The user's fingers close this grip to lock a pair of filter pliers. Datum: its pivot on the jaw, x rearward along the grip, y towards the other grip.

- The jaw, 6.6 mm thick, turns at the datum on a 6 mm rivet with a 5 mm tail. Its arm swings from pointing straight down (−y) to nearly straight forward.
- A strut pivots at (25.5, 10.4) on a 7 mm rivet with a 6 mm tail. With its spacers it is 9 mm wide.
- A release lever, 9 mm wide, pivots at (68.5, 10.2) on a 4 mm rivet with a 3 mm tail. It lies inside from x = 44. Its tail widens from x = 96 to 11.2 mm at x = 110. Pressed, its tail comes down to about y = −3 at x = 108 and must stop there.

The jaw and strut rivets each carry 4 kN; the hand adds 200 N near x = 90. Stay below y = 20 to clear the other grip. We make 50,000 a year, for oily hands.

The strut and the lever both work inside the grip, so it is a channel, open towards the other handle and smooth under the fingers. It is pressed from 2 mm 16MnCr5, pierced after forming so that the holes line up, then case-hardened and plated.

Two widths are needed. The ears are 7 mm apart for the jaw. By x = 12 the channel has stepped out to 9.4 mm inside, which gives the strut's stack and the lever 0.2 mm each side. The floor starts only at x = 8, because the jaw's arm sweeps through the space ahead of it. This notch is cut in the flat blank.

Each rivet hole is larger in one wall than in the other, to suit the stepped rivets. At the strut the smaller hole bears 2,000 / (6 × 2) = 167 MPa, and at the jaw, on the thinner tail, 2,000 / (5 × 2) = 200 MPa, which is the most. The side walls reach about y = 16 near the strut and slope away towards the rear, where the lever's tail comes down on them.

CAD program (FreeCAD, mm):

```python
"""Moving handle."""

import math

import FreeCAD as App
import Part
from FreeCAD import Vector

B = Vector(2.5, -27, 0)
C = Vector(27.5, -38.5, 0)
GAP, SHEET = 7, 2  # room between the cheeks, and both handles' walls
CHEEK_R = GAP / 2 + SHEET
HANDLE_R = 6.7
PLAY = 0.2
# wire and tail diameters
PIVOT_RIVET = (6, 5)
TOGGLE_RIVET = (7, 6)  # thicker, for the narrow link bears on the middle of its span
LEVER_RIVET = (4, 3)
SEAT, TOGGLE_SEAT, LEVER_SEAT = [(tail + PLAY, wire + PLAY) for wire, tail in (PIVOT_RIVET, TOGGLE_RIVET, LEVER_RIVET)]  # far wall, near wall
HANDLE_ANGLE = -47
EAR_ROWS = [(-8, -14, CHEEK_R), (6.5, -14, CHEEK_R)]
JOGGLE_ROWS = [(6.5, -6, CHEEK_R), (12, -4.2, HANDLE_R)]
GRIP_ROWS = [JOGGLE_ROWS[-1], *[(x, y, HANDLE_R) for x, y in ((30, 0.2), (50, 2.4), (72, 0), (96, -4.2), (120, -9.6))]]
EAR_R, FLOOR_START = 6, 8
EAR_NOTCH = [(FLOOR_START, 2.5, 1), (3.5, -EAR_R, 4), (-EAR_R, -EAR_R, EAR_R - 0.1)]
HANDLE_OUTLINE = [(-EAR_R, 4.5, EAR_R - 0.1), (10, 10.5, 30), (26, 17.1, 30), (52, 15.4, 120), (72, 14.5, 16), (88, 5.3, 60),
                  (118, -4.5, 2), (117, -14, 0), (FLOOR_START, -14, 0), *EAR_NOTCH]
LEVER_PIVOT = Vector(68.5, 10.2, 0)
TOGGLE_PIVOT = App.Rotation(Vector(0, 0, 1), -HANDLE_ANGLE).multVec(C - B)
HANDLE_HOLES = [(Vector(0, 0, 0), *SEAT), (TOGGLE_PIVOT, *TOGGLE_SEAT), (LEVER_PIVOT, *LEVER_SEAT)]


def outline(corners):
    """A polygon with its own radius at each corner (x, y, radius)."""
    points = [Vector(x, y, 0) for x, y, radius in corners]
    bends = []
    for i, point in enumerate(points):
        radius = corners[i][2]
        back = (points[i - 1] - point).normalize()
        ahead = (points[(i + 1) % len(points)] - point).normalize()
        half = back.getAngle(ahead) / 2
        reach = radius / math.tan(half)
        middle = point + (back + ahead).normalize() * (radius / math.sin(half) - radius)
        bends.append((point + back * reach, middle, point + ahead * reach))
    edges = []
    for i, (start, middle, end) in enumerate(bends):
        edges.append(Part.LineSegment(bends[i - 1][2], start).toShape())
        if corners[i][2]:
            edges.append(Part.Arc(start, middle, end).toShape())
    return Part.Face(Part.Wire(edges))


def trough(rows, rim, wall=0):
    """The body inside a round-bottomed channel that opens toward y = rim, less a wall."""
    sections = []
    for x, crown, radius in rows:
        y, r = crown + radius, radius - wall
        start, end = Vector(x, y, r), Vector(x, y, -r)
        low, high = Vector(x, rim, -r), Vector(x, rim, r)
        sections.append(Part.Wire([
            Part.Arc(start, Vector(x, y - r, 0), end).toShape(),
            Part.LineSegment(end, low).toShape(),
            Part.LineSegment(low, high).toShape(),
            Part.LineSegment(high, start).toShape(),
        ]))
    return Part.makeLoft(sections, True, False, False, 8)


def channel(runs, rim, wall):
    bodies = [trough(rows, rim).cut(trough(rows, 1.1 * rim, wall)) for rows in runs]
    body = bodies[0]
    for other in bodies[1:]:
        body = body.fuse(other)
    return body


blank = outline(HANDLE_OUTLINE).translated(Vector(0, 0, -10)).extrude(Vector(0, 0, 20))
result = channel([EAR_ROWS, JOGGLE_ROWS, GRIP_ROWS], 22, SHEET).common(blank)

# Through holes; the second size opens up the near wall.
for at, *sizes in HANDLE_HOLES:
    for d, z in zip(sizes, (-20, 0)):
        result = result.cut(Part.makeCylinder(d / 2, 40, at + Vector(0, 0, z)))

result = result.removeSplitter()
Part.show(result)
```
